Rear end of a servo motor, IP65, up to 100 °C, 12,000 a year. Stations run back from the housing joint; y is up.

- Housing: bore 83 mm, O-ring 79 x 2; sides 62 mm wide, crowned to 48.5 mm, channelled corners. M4 ties at (±41.8, ±26.8), 3 mm dowel at (0, -45).
- Bearing 15 x 35 x 11 from 6 mm: 115 N, no end play.
- Brake in front: pilot 40 x 2 mm, three M4 on 52 mm from 90°, 5 Nm. Its 7 x 4.2 mm socket passes through at radius 26, 132°.
- Two lead stalks, 6.7 x 3.2 and 11.6 x 3.2 mm, pass at radius 34, 75° and 105°, in a rubber grommet.
- Encoder support: M3 at (±28, 0), station 24.
- Two connectors, 25.6 mm square, seats at y = 46, x = ±18, station 16.5; each has four M3 in a 19.8 mm square, an O-ring 21 x 1 on its seat and a 16 mm rubber bush wedged in the opening.
- Cover: station 47.5, spigot 79 mm, four M3 on a 91 mm circle at 45°.
- Earth screw M4.
- Keep within 51 mm of the axis at 45°, for mounting screws.

So many seats on one piece call for a casting. A380 is die-cast, with a slide from above for the two connector openings. The fits are turned afterwards, which keeps bearing seat, brake pilot and front spigot true to one axis.

A 4.5 mm plate repeats the housing's outline and takes the tie screws. Behind it a drum of 42 mm radius at its mouth encloses most of the encoder. Four slim ribs carry the cover's screws and stay within 49.4 mm of the axis, so a key still passes. The top is a flat block at 46 mm, cored from the joint to avoid thick metal.

The bearing's seat is 35 H6. The groove before it has a 15° flank: a bevelled ring springs outward along it and takes up the end play.

One curved window, 6 mm wide over 42°, passes both stalks and their grommet, and a smaller one passes the brake's socket. Two posts reach 24 mm for the encoder's support. The earth boss is spot-faced, to leave bare metal under the lug.

The part in CadQuery (millimetres):

```python
"""Rear shield."""

from math import cos, hypot, radians, sin, sqrt, tan
import cadquery as cq

FLANGE = 98
RIB_T = 3
STOCK, DRAFT, LEAD_IN = 0.5, 2, 0.5  # machining stock and draft of the castings, chamfer at fits
HOUSING_END = 174  # the housing joint, where z = 0; this and REAR_BEARING_AT are measured from the motor's mounting face
CROWN, LOBE_EDGE, LOBE_HALF = 48.5, 45.5, 31
CROWN_R = (LOBE_HALF**2 + (CROWN - LOBE_EDGE) ** 2) / (2 * (CROWN - LOBE_EDGE))
CHANNEL_R, LOBE_ROUND = 10.5, 1
REGISTER_D, SPIGOT_L, SPIGOT_BORE, SPIGOT_PLAY = 83, 5.5, 75, 0.03
BODY_GROOVE = (79.8, 1.5, 4.1)
TIE_AT = (41.8, 26.8)
DOWEL_AT = (0, -45)
DOWEL_OUT = 2.5
DOWEL_HOLE = 3.3
PLATE_T, DRUM_L, DRUM_R, DRUM_DRAFT, SIDE_DRAFT = 4.5, 47.5, 42, 2, 0.7
EAR_CIRCLE, EAR_R, EAR_BLEND, EDGE_ROUND = 91, 3.3, 1, 0.7
BLOCK_TOP, BLOCK_END, BLOCK_ROUND = 46, 31, 2
CHAMBER_R, CHAMBER_DRAFT, MOUTH_D = 38.2, 1.1, 79
REAR_HUB_D, REAR_HUB_END, REAR_HUB_BORE = 42, 20, 29
WINDOW_R, WINDOW_W, WINDOW_FROM, WINDOW_ARC = 34, 6, 71, 42  # the two lead stalks' way through the wall
BRAKE_WINDOW_W, BRAKE_WINDOW_ARC = 5.4, 11  # and that of the brake's socket
POST_X, POST_D, POST_END = 28, 6.5, 24  # carry the encoder's torque support
LUG_R, LUG_ANGLE, LUG_BOSS_D, LUG_BOSS_END, LUG_SPOT_D = 31.5, 157, 8, 14, 10  # spot-faced, and left bare
POCKET_R, POCKET_W, POCKET_FROM, POCKET_ARC, POCKET_DEPTH = 45.3, 4.3, 54, 15, 4.2  # core out the connector block from the joint
PORT_AT, PORT_X = 16.5, 18
PORT_D, PORT_FLOOR, BASE_CORE = 15.4, 25, (2.5, 7.2)  # the openings under the connectors, and cast holes for their screws
REAR_BEARING = (15, 35, 11)
REAR_BEARING_AT = 180
REAR_SEAT_PLAY = 0.01
BORE_CLIP = (30.4, 37, 1.5)  # a bevelled ring: it springs out along its groove's flank until the fixed bearing has no end play
CLIP_BEVEL, CLIP_BEVEL_D, CLIP_GROOVE_D, CLIP_RELIEF = 15, 34, 38, 0.15
BRAKE_PILOT = (40, 2)
BRAKE_CIRCLE = 52
BRAKE_SCREWS = 3
BRAKE_SOCKET_R = 26
BRAKE_SOCKET_ANGLE = 132
BASE_HOLES = 19.8
CLEAR = {2.5: 2.9, 3: 3.4, 4: 4.5}
PITCH = {2.5: 0.45, 3: 0.5, 4: 0.7, 6: 1}
EAR_HOLE, BASE_HOLE, POST_HOLE, LUG_HOLE = (3, 8, 10), (3, 6, 6.8), (3, 7, 9), (4, 8.5, 10.5)
DRILL_POINT = 140


def polar(r, angle):
    return (r * cos(radians(angle)), r * sin(radians(angle)))


def lean(depth, angle=DRAFT):
    """How far a drafted wall moves over that depth."""
    return depth * tan(radians(angle))


def four(x, y):
    return [(x, y), (-x, y), (-x, -y), (x, -y)]


TIES = four(*TIE_AT)
EARS = [polar(EAR_CIRCLE / 2, 45 + 90 * k) for k in range(4)]
BRAKE_HOLES = [polar(BRAKE_CIRCLE / 2, 90 + 360 / BRAKE_SCREWS * k) for k in range(BRAKE_SCREWS)]
POSTS = [(POST_X, 0), (-POST_X, 0)]
LUG_AT = polar(LUG_R, LUG_ANGLE)
PORTS = [(-PORT_X, PORT_AT), (PORT_X, PORT_AT)]
BASE_SCREWS = four(BASE_HOLES / 2, BASE_HOLES / 2)
REAR_SEAT = (REAR_BEARING_AT - HOUSING_END, REAR_BEARING_AT - HOUSING_END + REAR_BEARING[2])
BLOCK_FACE = cq.Plane(origin=(0, BLOCK_TOP, 0), xDir=(1, 0, 0), normal=(0, 1, 0))


def level(z):
    return cq.Workplane("XY", origin=(0, 0, z))


def turned(points):
    """A closed outline of (radius, z) points, revolved about z; a third number rounds that corner."""
    section = cq.Sketch().polygon([p[:2] for p in [*points, points[0]]])
    for r, z, radius in (p for p in points if len(p) > 2):
        section = section.reset().vertices(cq.selectors.NearestToPointSelector((r, z, 0))).fillet(radius)
    return cq.Workplane("XZ").placeSketch(section).revolve(360, (0, 0, 0), (0, 1, 0))


def rounded(face, radius, is_corner):
    """A flat face with some of its corners rounded."""
    return face.fillet2D(radius, [v for v in face.Vertices() if is_corner(v)])


def tapped_holes(places, size):
    """Blind tapped holes that go down from the workplane's points, with the drill's point."""
    thread, depth, drilled = size
    core = (thread - PITCH[thread]) / 2
    hole = turned([(0, 0), (thread / 2, 0), (thread / 2, -depth), (core, -depth), (core, -drilled), (0, -drilled - core / tan(radians(DRILL_POINT / 2)))]).val()
    return places.eachpoint(lambda loc: hole.moved(loc), True)


def spigot_profile(d, groove, way):
    """The turned outside of a spigot with its O-ring groove, from its tip to the joint at z = 0."""
    r, (floor, near, far) = (d - SPIGOT_PLAY) / 2, groove
    points = [(r - LEAD_IN, SPIGOT_L), (r, SPIGOT_L - LEAD_IN), (r, far), (floor / 2, far), (floor / 2, near), (r, near), (r, 0)]
    return [(x, way * z) for x, z in points]


def body_outline():
    """Three crowned lobes, and a square one under the connector block."""
    top = BLOCK_TOP + STOCK
    wire = (
        cq.Workplane("XY")
        .moveTo(LOBE_HALF, top)
        .lineTo(-LOBE_HALF, top)
        .lineTo(-LOBE_HALF, LOBE_HALF)
        .lineTo(-LOBE_EDGE, LOBE_HALF)
        .threePointArc((-CROWN, 0), (-LOBE_EDGE, -LOBE_HALF))
        .lineTo(-LOBE_HALF, -LOBE_HALF)
        .lineTo(-LOBE_HALF, -LOBE_EDGE)
        .threePointArc((0, -CROWN), (LOBE_HALF, -LOBE_EDGE))
        .lineTo(LOBE_HALF, -LOBE_HALF)
        .lineTo(LOBE_EDGE, -LOBE_HALF)
        .threePointArc((CROWN, 0), (LOBE_EDGE, LOBE_HALF))
        .lineTo(LOBE_HALF, LOBE_HALF)
        .close()
        .val()
    )
    outline = rounded(cq.Face.makeFromWires(wire), CHANNEL_R, lambda v: abs(abs(v.X) - abs(v.Y)) < 0.1)
    return rounded(outline, LOBE_ROUND, lambda v: hypot(v.X, v.Y) > hypot(LOBE_EDGE, LOBE_HALF) - 0.1 and v.Y < LOBE_EDGE + 0.1)


def drum_outline(z, before=0.0):
    """The round end with its four screw ribs, so far before the cover's joint."""
    r = DRUM_R + lean(before, DRUM_DRAFT)
    half = EAR_R + lean(before, SIDE_DRAFT)
    tip = EAR_CIRCLE / 2
    # where the blend between rib and drum has its centre, and where it meets the drum
    blend_x, blend_y = sqrt((r + EAR_BLEND) ** 2 - (half + EAR_BLEND) ** 2), half + EAR_BLEND
    foot_x, foot_y = blend_x * r / (r + EAR_BLEND), blend_y * r / (r + EAR_BLEND)

    def at(x, y, angle):
        c, s = polar(1, angle)
        return (x * c - y * s, x * s + y * c)

    outline = level(z).moveTo(*at(blend_x, -half, 45))
    for angle in (45, 135, 225, 315):
        outline = (
            outline.lineTo(*at(tip, -half, angle))
            .threePointArc(at(tip + half, 0, angle), at(tip, half, angle))
            .lineTo(*at(blend_x, half, angle))
            .tangentArcPoint(at(foot_x, foot_y, angle), relative=False)
            .threePointArc(polar(r, angle + 45), at(foot_x, -foot_y, angle + 90))
            .tangentArcPoint(at(blend_x, -half, angle + 90), relative=False)
        )
    return outline.close().val()


def arc_slot(r, width, start, arc, depth, draft=DRAFT):
    """A curved slot on the rear shield's joint, with drafted walls and round ends."""
    foot, top = width / 2, width / 2 - lean(depth, draft)
    low, high = -STOCK, depth - STOCK
    origin, up = (0, 0, 0), (0, 0, 1)
    bend = (
        cq.Workplane("XZ")
        .polyline([(r - foot, low), (r + foot, low), (r + top, high), (r - top, high)])
        .close()
        .revolve(arc, (0, 0, 0), (0, 1, 0))
        .rotate(origin, up, start)
    )
    cap = (
        cq.Workplane("XZ")
        .polyline([(0, low), (foot, low), (top, high), (0, high)])
        .close()
        .revolve(180, (0, 0, 0), (0, 1, 0))
    )
    first = cap.rotate(origin, up, 180).translate((r, 0, 0)).rotate(origin, up, start)
    last = cap.translate((r, 0, 0)).rotate(origin, up, start + arc)
    return bend.union(first).union(last)


def slide_cores():
    """What the slide leaves hollow in the connector block: the two openings, and the outer screw holes, where the block is thickest."""
    d, length = BASE_CORE
    face = cq.Workplane("XZ", origin=(0, BLOCK_TOP + STOCK, 0))
    openings = face.pushPoints(PORTS).circle(PORT_D / 2).extrude(BLOCK_TOP - PORT_FLOOR, taper=DRAFT)
    screws = (
        cq.Workplane("XZ", origin=(0, BLOCK_TOP + STOCK, PORT_AT))
        .rarray(2 * PORT_X + BASE_HOLES, BASE_HOLES, 2, 2)
        .circle(d / 2)
        .extrude(length, taper=DRAFT)
    )
    return openings.union(screws)


def rear_casting():
    """The rear shield as it leaves the die."""
    length = DRUM_L + STOCK - PLATE_T
    hub, seat, ring = REAR_HUB_D / 2, REAR_BEARING[1] / 2 - STOCK, SPIGOT_BORE / 2

    posts = level(PLATE_T).pushPoints(POSTS).circle(POST_D / 2 + lean(POST_END - PLATE_T)).extrude(POST_END - PLATE_T, taper=DRAFT)
    rib = level(PLATE_T).rect(2 * CHAMBER_R + 3, RIB_T + 0.5).extrude(REAR_HUB_END - PLATE_T - 2, taper=DRAFT)
    lug = (
        level(PLATE_T)
        .pushPoints([polar(LUG_R + 5, LUG_ANGLE)])
        .slot2D(10 + LUG_BOSS_D + 0.5, LUG_BOSS_D + 0.5, LUG_ANGLE)
        .extrude(LUG_BOSS_END + STOCK - PLATE_T, taper=DRAFT)
    )
    inside = (
        turned([(0, 0), (hub + 3, 0), (hub + 3, PLATE_T), (hub + lean(REAR_HUB_END), PLATE_T, 1), (hub, REAR_HUB_END, 1), (0, REAR_HUB_END)])
        .union(posts)
        .union(rib)
        .union(lug)
    )
    chamber = turned([(0, PLATE_T), (CHAMBER_R, PLATE_T, 1), (CHAMBER_R + lean(length, CHAMBER_DRAFT), DRUM_L + STOCK), (0, DRUM_L + STOCK)]).cut(inside)

    back = LOBE_HALF - lean(BLOCK_END - PLATE_T, SIDE_DRAFT)
    block = (
        cq.Workplane("XZ", origin=(0, BLOCK_TOP + STOCK, 0))
        .polyline([(LOBE_HALF, PLATE_T), (back, BLOCK_END), (-back, BLOCK_END), (-LOBE_HALF, PLATE_T)])
        .close()
        .extrude(BLOCK_TOP - DRUM_R / 2)
        .edges("|Y and >Z")
        .fillet(BLOCK_ROUND)
    )

    # what rounds the plate's edge along a lobe
    r, z = CROWN_R - EDGE_ROUND, PLATE_T - EDGE_ROUND
    bulge = EDGE_ROUND * cos(radians(45))
    crown_edge = (
        cq.Workplane("XZ")
        .moveTo(r, PLATE_T)
        .threePointArc((r + bulge, z + bulge), (CROWN_R, z))
        .lineTo(CROWN_R + EDGE_ROUND, z)
        .lineTo(CROWN_R + EDGE_ROUND, PLATE_T + EDGE_ROUND)
        .lineTo(r, PLATE_T + EDGE_ROUND)
        .close()
        .revolve(24, (0, 0, 0), (0, 1, 0))
        .rotate((0, 0, 0), (0, 0, 1), -12)
        .translate((CROWN - CROWN_R, 0, 0))
    )

    casting = level(PLATE_T).add(body_outline().translate(cq.Vector(0, 0, PLATE_T))).extrude(-PLATE_T - STOCK, taper=SIDE_DRAFT)
    for turn in (180, 270, 360):
        casting = casting.cut(crown_edge.rotate((0, 0, 0), (0, 0, 1), turn))
    drum = cq.Solid.makeLoft([drum_outline(z, DRUM_L - z) for z in (PLATE_T, DRUM_L + STOCK)], True)
    casting = (
        casting.union(cq.Workplane(obj=drum))
        .union(block)
        .union(turned([(ring - lean(SPIGOT_L, 3), -STOCK), (ring, -SPIGOT_L - STOCK), (REGISTER_D / 2 + STOCK, -SPIGOT_L - STOCK), (REGISTER_D / 2 + STOCK + lean(SPIGOT_L), -STOCK)]))
        .cut(chamber)
        .cut(turned([(0, -STOCK), (seat, -STOCK), (seat - lean(REAR_SEAT[1], 1.5), REAR_SEAT[1] - STOCK, 0.8), (REAR_HUB_BORE / 2 + lean(3.5), REAR_SEAT[1] - STOCK), (REAR_HUB_BORE / 2, REAR_HUB_END), (0, REAR_HUB_END)]))
        .cut(arc_slot(WINDOW_R, WINDOW_W, WINDOW_FROM, WINDOW_ARC, PLATE_T + STOCK))
        .cut(arc_slot(BRAKE_SOCKET_R, BRAKE_WINDOW_W, BRAKE_SOCKET_ANGLE - BRAKE_WINDOW_ARC / 2, BRAKE_WINDOW_ARC, PLATE_T + STOCK))
    )
    for start in (POCKET_FROM, 180 - POCKET_FROM - POCKET_ARC):
        casting = casting.cut(arc_slot(POCKET_R, POCKET_W, start, POCKET_ARC, POCKET_DEPTH + STOCK, 3))
    return casting.cut(slide_cores())


REAR_SPIGOT = spigot_profile(REGISTER_D, BODY_GROOVE, -1)
REAR_SEAT_R = (REAR_BEARING[1] + REAR_SEAT_PLAY) / 2
BRAKE_PILOT_R = (BRAKE_PILOT[0] + SPIGOT_PLAY) / 2
REAR_BORE = [(BRAKE_PILOT_R + LEAD_IN, 0), (BRAKE_PILOT_R, LEAD_IN), (BRAKE_PILOT_R, BRAKE_PILOT[1] + 0.3), (REAR_SEAT_R + LEAD_IN, BRAKE_PILOT[1] + 0.3),
             (REAR_SEAT_R, BRAKE_PILOT[1] + 0.3 + LEAD_IN), (REAR_SEAT_R, REAR_SEAT[1]), (REAR_HUB_BORE / 2, REAR_SEAT[1])]
REAR_MOUTH = [(MOUTH_D / 2 + 0.4, DRUM_L), (MOUTH_D / 2, DRUM_L - 2 * LEAD_IN), (MOUTH_D / 2, DRUM_L - SPIGOT_L - 0.5), (CHAMBER_R, DRUM_L - SPIGOT_L - 2)]
SPIGOT_RELIEF = SPIGOT_BORE / 2 + 0.2
CLIP_AT = REAR_SEAT[0] - BORE_CLIP[2]
CLIP_FLANK = [(CLIP_BEVEL_D / 2, CLIP_AT), (CLIP_GROOVE_D / 2, CLIP_AT + lean((CLIP_GROOVE_D - CLIP_BEVEL_D) / 2, CLIP_BEVEL))]

shield = rear_casting().cut(
    turned([(0, -SPIGOT_L - 2), (0, 0), (SPIGOT_RELIEF, 0), (SPIGOT_RELIEF, -SPIGOT_L), *REAR_SPIGOT, (FLANGE, 0), (FLANGE, -SPIGOT_L - 2)])
)
for bore in (REAR_BORE, REAR_MOUTH):
    shield = shield.cut(turned([(0, bore[0][1]), *bore, (0, bore[-1][1])]))
shield = shield.cut(turned([*CLIP_FLANK, *((r, REAR_SEAT[0] + CLIP_RELIEF) for r, _ in CLIP_FLANK[::-1])]))

# face the cover's joint and the connector block
shield = shield.intersect(
    cq.Workplane("XY", origin=(0, BLOCK_TOP - FLANGE, DRUM_L - FLANGE)).box(FLANGE, FLANGE, FLANGE, centered=(True, False, False))
)

shield = (
    shield.cut(level(0).pushPoints(TIES + BRAKE_HOLES).circle(CLEAR[4] / 2).extrude(PLATE_T))
    .cut(level(0).pushPoints([DOWEL_AT]).circle(DOWEL_HOLE / 2).extrude(DOWEL_OUT + 0.5))
    .cut(level(LUG_BOSS_END).pushPoints([LUG_AT]).circle(LUG_SPOT_D / 2).extrude(2 * STOCK))
)
for places, top, size in ((EARS, DRUM_L, EAR_HOLE), (POSTS, POST_END, POST_HOLE), ([LUG_AT], LUG_BOSS_END, LUG_HOLE)):
    shield = shield.cut(tapped_holes(level(top).pushPoints(places), size))
base_places = [(x + u, v - z) for x, z in PORTS for u, v in BASE_SCREWS]
shield = shield.cut(tapped_holes(cq.Workplane(BLOCK_FACE).pushPoints(base_places), BASE_HOLE))

result = shield
```
